Upper jaw, handle and pivot track of adjustable pipe pliers. Datum: bolt axis at the smallest setting, jaws toward +Y, halves meeting at Z 0. Angles are from +X, with the jaws 9° open past parallel.

- Bolt: shoulder 8.2 mm, flats 6.35 mm apart, lying at 5.5°. They turn with the other half and line up with the track after 50° more opening, clockwise. The 15 mm head slides at Z −4.58.
- Other half: lap at Z 0.08, between walls 11.8 and 11.5 mm from the bolt, parallel to its flats. Teeth from (10.4, 14.3) at 40.5°, 33 × 9 mm.
- Parallel opening: up to 51 mm, steps 7.5 mm at most.
- Grip hollow: from (35.3, −76.2), leaning 8.6° from −Y toward +X; 12.6 × 8.6 mm, 10 wide at 82 mm, then bent 9.5° inward, ending at 125 mm.
- Load: 85 N·m, from 530 N on the handle 160 mm from the bolt; work at tips.
- Wet sites; 30,000 yearly.

The flats fix the track's direction: 5.5° − 50° = −44.5°. I put the upper teeth at 49.5°, nearly square to it and 11.3 mm from the lower teeth when parallel. Reaching 51 mm then takes 40 mm of travel, or six steps of 6.7 mm.

The track is a through slot of seven 8.4 mm seats. Cusps of 2.5 mm radius leave 6.6 mm necks, which pass the flats with 0.25 mm to spare and hold the turned shoulder.

The shank is about 22.3 mm wide after draft, to slide between walls 23.3 mm apart. It is 4.5 mm thick there and 9 mm at the jaw, which faces the other jaw in one plane. Across a seat, 85 N·m gives about 260 MPa in plane. The shank is weakest at the foot of the handle's step, where it is 12.8 mm wide and 4.3 mm thick, with a section modulus of about 102 mm³ after draft and rounding. There 530 N at 83 mm gives about 430 MPa. So I choose 42CrMo4, forged and hardened, with a yield point of at least 900 MPa.

The lap is ground after hardening, so the side play is equal in all seats. Shallow bands at the foot of both 30° steps let the wheel run out. Fourteen 90° teeth are broached before hardening.

The part in FreeCAD (millimetres):

```python
"""Slotted half."""

import math
import FreeCAD as App
import Part
from FreeCAD import Vector

Z = Vector(0, 0, 1)


def at(x, y, angle=0):
    """A frame in the XY plane, turned about Z."""
    return App.Placement(Vector(x, y, 0), App.Rotation(Z, angle))


YZ = App.Placement(Vector(0, 0, 0), App.Rotation(Vector(1, 1, 1), 120))  # stands a section up, its x along y

THICK = 9  # jaws and shanks; the laps are half of it
DRAFT, EDGE_R = 6, 2
STOCK = 0.4  # left by coining on the faces that are ground
JAW_STOCK = 1.5  # forged over the teeth
SLOT_ANGLE, SHANK_W = -44.5, 22.5
SLOT = at(0, 0, SLOT_ANGLE)
SEATS = 7
SEAT_PITCH, SEAT_D, CUSP_R = 6.7, 8.4, 2.5
UPPER_JAW_ANGLE = 49.5
UPPER_JAW, UPPER_TEETH = at(-1.1, 22.4, UPPER_JAW_ANGLE), 14
TOOTH_PITCH, ROOT_R, FLANK_ANGLE = 2.5, 0.5, 45
THROAT_D, THROAT_DEPTH = 5, 0.4
THROAT = at(0, 0, -FLANK_ANGLE) * at(-THROAT_DEPTH, -THROAT_D / 2)
SLOTTED_COLLAR = at(35.3, -76.2, 8.6)
HANDLE_T, HANDLE_R = 8.6, 2.5  # as forged under the grip
HANDLE_ROOT, HANDLE_W = 6, 12.8
KNEE, KNEE_W, KNEE_R, KNEE_ANGLE = 82, 10, 150, 9.5
TAIL, TAIL_W, TAIL_R = 39.5, 8.8, 7
POINT, POINT_R = 5.5, 3
RUN_OUT = 0.5  # the ground sides end this far above the collar
STEP_SLOPE, STEP_R = 30, 3  # the slotted half's steps are forged; its lap is ground after coining
UPPER_STEP = at(0, 0, 190.5) * at(0, -15.8)
HANDLE_STEP = SLOTTED_COLLAR * at(0, 3.2)
RELIEFS = [(UPPER_STEP, 4.6, 0.3), (HANDLE_STEP, 2.7, 0.2)]  # width and depth of the band at each step's foot
RELIEF_R = 1
LAP_INSET = 2  # from a step's foot to where the lap's rounded edges run out


def placed(frame, corners):
    """Corners (x, y, radius) of a frame, in the piece's coordinates."""
    points = [(frame.multVec(Vector(x, y, 0)), r) for x, y, r in corners]
    return [(p.x, p.y, r) for p, r in points]


def moved(body, frame):
    """A body of a frame, in the piece's coordinates."""
    body = body.copy()
    body.Placement = frame * body.Placement
    return body


def handle_corners(root_r=30):
    """Down the inner side, round the point and up the outer side."""
    knee = at(0, -KNEE, -KNEE_ANGLE / 2)
    tail = at(0, -KNEE, -KNEE_ANGLE) * at(0, -TAIL)
    return [
        (-HANDLE_W / 2, HANDLE_ROOT, root_r),
        *placed(knee, [(-KNEE_W / 2, 0, KNEE_R)]),
        *placed(tail, [(-TAIL_W / 2, 0, TAIL_R), (0, -POINT, POINT_R), (TAIL_W / 2, 0, TAIL_R)]),
        *placed(knee, [(KNEE_W / 2, 0, KNEE_R)]),
        (HANDLE_W / 2, HANDLE_ROOT, root_r),
    ]


SLOTTED_OUTLINE = [
    *placed(UPPER_JAW, [(33.2, -JAW_STOCK, 2.8), (33.2, 3.6, 2.8)]),
    (2.3, 43.6, 75), (-16.3, 26.3, 28), (-19.8, 9.5, 20),
    *placed(SLOT, [(-8, -SHANK_W / 2, 20), (39, -SHANK_W / 2, 26)]),
    *placed(SLOTTED_COLLAR, handle_corners()),
    *placed(SLOT, [(42.4, SHANK_W / 2, 9), (-14.7, SHANK_W / 2, 2)]),
]


def corner_arcs(corners, inset=0):
    """Centre, turn in degrees, and (start, middle, end) of the arc at each corner.

    The inset moves the arcs to the left of the outline, inward if it runs counterclockwise.
    """
    arcs = []
    for i, (x, y, r) in enumerate(corners):
        corner = Vector(x, y, 0)
        before = Vector(*corners[i - 1][:2], 0)
        after = Vector(*corners[(i + 1) % len(corners)][:2], 0)
        u, v = (corner - before).normalize(), (after - corner).normalize()
        turn = math.degrees(math.atan2(u.cross(v).z, u.dot(v)))
        first, last = Vector(-u.y, u.x, 0), Vector(-v.y, v.x, 0)
        middle = (first + last).normalize()
        side = math.copysign(r, turn)
        centre = corner + middle * (side / middle.dot(first))
        arcs.append((centre, turn, [centre + n * (inset - side) for n in (first, middle, last)]))
    return arcs


def outline(corners, inset=0):
    """A closed wire with rounded corners, ready to extrude."""
    arcs = corner_arcs(corners, inset)
    last = arcs[-1][2][2]
    edges = []
    for (_, _, (start, middle, end)), (_, _, r) in zip(arcs, corners):
        edges.append(Part.LineSegment(last, start).toShape())
        if r > 0:
            edges.append(Part.Arc(start, middle, end).toShape())
        last = end
    return Part.Wire(edges)


def prism(wire, depth):
    """A wire of the XY plane, extruded by the depth to both sides."""
    return Part.Face(wire.translated(Vector(0, 0, -depth))).extrude(Vector(0, 0, 2 * depth))


def drafted(corners, thick, radius):
    """A flat body with draft to both sides of the parting, and rounded edges."""
    up = Vector(0, 0, thick / 2)
    inset = thick / 2 * math.tan(math.radians(DRAFT))
    low, high = corner_arcs(corners), corner_arcs(corners, inset)
    faces = [
        Part.Face(outline(corners)),
        Part.Face(outline(corners, inset).translated(up)),
    ]
    for i, (centre, turn, points) in enumerate(low):
        start, top = points[0], high[i][2][0] + up
        before = low[i - 1][2][2]
        flank = [before, start, top, high[i - 1][2][2] + up, before]
        faces.append(Part.Face(Part.makePolygon(flank)))
        faces.append(Part.makeLine(start, top).revolve(centre, Vector(0, 0, turn), abs(turn)))
    body = Part.makeSolid(Part.Shell(faces))
    top_face = max(body.Faces, key=lambda f: f.CenterOfMass.z)
    body = body.makeFillet(radius, top_face.Edges)
    return body.fuse(body.mirror(Vector(0, 0, 0), Z))


def forged(corners, collar):
    """A half with stock on both sides; the stock runs out where the grip begins."""
    apex, size = RUN_OUT - THICK / 2, 300
    section = Part.makePolygon([
        Vector(apex, 0, 0),
        Vector(apex + size, -size, 0),
        Vector(apex + size, size, 0),
        Vector(apex, 0, 0),
    ])
    ground = moved(prism(section, size), collar * YZ)
    head = drafted(corners, THICK + 2 * STOCK, EDGE_R).common(ground)
    handle = drafted(corners, HANDLE_T, HANDLE_R).cut(ground)
    return head.fuse(handle).removeSplitter()


def recess(step, slope, radius, floor=0, length=120):
    """The room over a lap, from a step onward."""
    lean = math.tan(math.radians(slope))
    section = [(-THICK * lean, THICK, 0), (-floor * lean, floor, radius), (length, floor, RELIEF_R), (length + THICK * lean, THICK, 0)]
    return moved(prism(outline(section), 80), step * YZ)


def slotted_room(floor, inset=0):
    upper, handle = [
        recess(step * at(0, inset), STEP_SLOPE, STEP_R, floor)
        for step in (UPPER_STEP, HANDLE_STEP)
    ]
    return upper.common(handle)


def tooth_gaps(teeth):
    """The vees of a jaw, in its frame."""
    half, clear = TOOTH_PITCH / 2, 2 * JAW_STOCK
    vees = [(k * half, half * (k % 2), ROOT_R * (k % 2)) for k in range(1, 2 * teeth)]
    return outline([(-clear, -clear, 0), *vees, (vees[-1][0] + half + clear, -clear, 0)])


def upper_gaps():
    r, length = THROAT_D / 2, 2 * THROAT_D
    a, b = Vector(0, -r, 0), Vector(length, -r, 0)
    c, d = Vector(length, r, 0), Vector(0, r, 0)
    throat = Part.Wire([
        Part.LineSegment(a, b).toShape(),
        Part.Arc(b, Vector(length + r, 0, 0), c).toShape(),
        Part.LineSegment(c, d).toShape(),
        Part.Arc(d, Vector(-r, 0, 0), a).toShape(),
    ])
    gaps = prism(tooth_gaps(UPPER_TEETH), THICK).fuse(moved(prism(throat, THICK), THROAT))
    return moved(gaps, UPPER_JAW)


def slot():
    """A row of round seats, with the cusps between them rounded."""
    r, half = SEAT_D / 2, SEAT_PITCH / 2
    reach = r + CUSP_R  # from a seat's centre to that of a cusp
    height = math.sqrt(reach**2 - half**2)
    x, y = half * r / reach, height * r / reach  # where seat and cusp meet
    end = (SEATS - 1) * SEAT_PITCH
    arcs = [
        Part.Arc(Vector(x, y, 0), Vector(-r, 0, 0), Vector(x, -y, 0)),
        Part.Arc(Vector(end - x, -y, 0), Vector(end + r, 0, 0), Vector(end - x, y, 0)),
    ]
    for side in (1, -1):
        for k in range(SEATS - 1):
            c = k * SEAT_PITCH
            arcs.append(Part.Arc(
                Vector(c + x, side * y, 0),
                Vector(c + half, side * (height - CUSP_R), 0),
                Vector(c + SEAT_PITCH - x, side * y, 0),
            ))
            if k > 0:
                arcs.append(Part.Arc(
                    Vector(c - x, side * y, 0),
                    Vector(c, side * r, 0),
                    Vector(c + x, side * y, 0),
                ))
    edges = Part.sortEdges([arc.toShape() for arc in arcs])[0]
    return moved(prism(Part.Wire(edges), THICK), SLOT)


def slotted_forging():
    lap = drafted(SLOTTED_OUTLINE, THICK / 2 + 2 * STOCK, EDGE_R).translated(Vector(0, 0, -THICK / 4))
    half = forged(SLOTTED_OUTLINE, SLOTTED_COLLAR)
    half = half.cut(slotted_room(-THICK / 4, LAP_INSET).cut(lap))  # the lap's rounded edges
    for step, width, depth in RELIEFS:
        half = half.cut(recess(step, STEP_SLOPE, STEP_R, -depth, width))
    return half


result = (
    slotted_forging()
    .common(Part.makeBox(600, 600, THICK, Vector(-300, -300, -THICK / 2)))  # ground sides
    .cut(slotted_room(0))  # ground lap
    .cut(upper_gaps())
    .cut(slot())
    .removeSplitter()
)
Part.show(result)
```
